Forty times a year a beach robot's hull needs its top and stern closed, with an opening for everything inside. Measure x rearward from the front of the tracks and z up from the sand. The side plates are 778 mm apart; their top edge runs from (337, 368) to (832, 368), then down a stern that leans 22 degrees, and they follow the corner radii chosen here. The belly sheet ends at (304, 338) and (944, 90). A tray of 346 x 560 mm must pass the opening flat. Its lid, 420 x 730 mm, is centred at x 565 with twelve M5 screws: five at 175 pitch across at x 370 and x 760, and two at x 565, 350 either side. Five M22 units sit on the stern, given as (towards the robot's right, down from the top corner): (225, 95), (-225, 110), (-120, 150), (120, 110), (0, 170). An M16 gland is at (0, 110). The towing tongue is welded to the stern too: it is 336 mm wide and reaches from z 329 down to z 293, with two 6 mm ribs that run down to z 267, their inner faces 80 mm either side of the middle. Behind each rib a 6 mm frame is welded inside the stern. Sealing is to IP65.

The tray sets the opening: 346 x 560 mm goes through 360 x 670 mm with 7 mm to spare at each end. The lid overlaps it by 30 mm all round, which leaves a flat land for a gasket. Corners of 15 mm radius avoid sharp notches in the sheet.

Deck and stern are one piece of 3 mm 5052-H32, laser-cut flat with all its holes. The stern corner is pressed to 24 mm inside with a radius punch, and the front knee folded at 4 mm. The sheet runs a little past the knee, and down the stern almost to its foot, so both seams with the belly lie on flats and can be butt welded.

The twelve lid holes are 6.4 mm, for blind clinch nuts: water at a screw can't follow the thread into the hull. The stern has five 22.3 mm holes and one of 16.3 mm, all on its flat part, where seals can seat. They keep clear of the tongue, whose ribs stand in line with the frames inside, so the pull of the trailer goes through the 3 mm sheet into the frames and hardly bends it.

The model, in CadQuery:

```python
"""Hull deck."""

import math
import cadquery as cq

PLATE = 6
SKIN = 3
BEND_R = 4  # inside radius of plain bends
HULL_W = 395
INNER_W = HULL_W - PLATE
FLOOR_Z, DECK_Z, NOSE_X, NOSE_R, GLACIS, STERN_X, STERN = 48, 368, 107, 48, 42, 832, 22
SEAM = 45  # from a corner to the butt weld
HATCH_X = 565
HATCH_L = 360
HATCH_W = 335
LID_SCREWS = [(x, y) for x in (-195, 0, 195) for y in (-350, -175, 0, 175, 350) if x or abs(y) == 350]
CLINCH_HOLE = 6.4
PANEL_HOLE = 22.3
STERN_PARTS = dict(stop=(225, 95), isolator=(-225, 110), charge=(-120, 150), trailer=(120, 110), vent=(0, 170))  # y, down the wall
STERN_GLAND = (110, 0)
GLAND_HOLE = 16.3


def polar(length, angle, start=(0, 0)):
    return start[0] + length * math.cos(math.radians(angle)), start[1] + length * math.sin(math.radians(angle))


def tan(angle):
    return math.tan(math.radians(angle))


def sloped(at, angle):
    """A frame at (x, z) whose x axis rises by the angle."""
    along, normal = polar(1, angle), polar(1, angle + 90)
    return cq.Plane(origin=(at[0], 0, at[1]), xDir=(along[0], 0, along[1]), normal=(normal[0], 0, normal[1]))


NOSE = polar(NOSE_R, 90 + GLACIS, (NOSE_X, FLOOR_Z + NOSE_R))
BOW, KNEE = ((NOSE[0] + (z - NOSE[1]) / tan(GLACIS), z) for z in (FLOOR_Z, DECK_Z))
STERN_TOP, STERN_FOOT = (STERN_X, DECK_Z), (STERN_X + (DECK_Z - FLOOR_Z) * tan(STERN), FLOOR_Z)
ON_STERN = sloped(STERN_TOP, STERN - 90)


def heading(a, b):
    return math.degrees(math.atan2(b[1] - a[1], b[0] - a[0]))


BELLY = [polar(-SEAM, GLACIS, KNEE), BOW, STERN_FOOT, polar(SEAM, 90 + STERN, STERN_FOOT)], [NOSE_R - SKIN, BEND_R], SKIN
DECK = [BELLY[0][-1], STERN_TOP, KNEE, BELLY[0][0]], [24, BEND_R], SKIN


def folds(path, radii, thickness):
    """Each bend of a sheet: centre, heading before it, turn (left is positive), radius of the path's face."""
    found = []
    for a, b, c, inside in zip(path, path[1:], path[2:], radii):
        before = heading(a, b)
        turn = (heading(b, c) - before + 180) % 360 - 180
        radius = inside + thickness * (turn > 0)
        start = polar(-radius * tan(abs(turn) / 2), before, b)
        found.append((polar(radius, before + math.copysign(90, turn), start), before, turn, radius))
    return found


def sheet_section(path, radii, thickness):
    """The section of a bent sheet, in the XZ plane."""
    bends = folds(path, radii, thickness)
    section = cq.Workplane("XZ").moveTo(*path[0])
    for off in (0, thickness):
        points = [polar(off, heading(*path[:2]) + 90, path[0])]
        for centre, before, turn, radius in bends:
            way = math.copysign(1, turn)
            points += [polar(radius - way * off, before - way * 90 + turn * f, centre) for f in (0, 0.5, 1)]
        points.append(polar(off, heading(*path[-2:]) + 90, path[-1]))
        if off:  # back along the other face
            points.reverse()
            section = section.lineTo(*points[0])
        for i in range(1, len(points) - 1, 3):
            section = section.lineTo(*points[i]).threePointArc(points[i + 1], points[i + 2])
        section = section.lineTo(*points[-1])
    return section.close()


hatch = (
    cq.Workplane("XY", origin=(HATCH_X, 0, DECK_Z))
    .rect(HATCH_L, 2 * HATCH_W)
    .extrude(-SKIN)
    .edges("|Z")
    .fillet(15)
)
lid_screws = (
    cq.Workplane("XY", origin=(HATCH_X, 0, DECK_Z))
    .pushPoints(LID_SCREWS)
    .circle(CLINCH_HOLE / 2)
    .extrude(-SKIN)
)
stern_holes = (
    cq.Workplane(ON_STERN)
    .pushPoints([(down, y) for y, down in STERN_PARTS.values()])
    .circle(PANEL_HOLE / 2)
    .extrude(-SKIN)
)
gland_hole = cq.Workplane(ON_STERN).center(*STERN_GLAND).circle(GLAND_HOLE / 2).extrude(-SKIN)

deck = (
    sheet_section(*DECK)
    .extrude(INNER_W, both=True)
    .cut(hatch)
    .cut(lid_screws)
    .cut(stern_holes)
    .cut(gland_hole)
)

result = deck
```
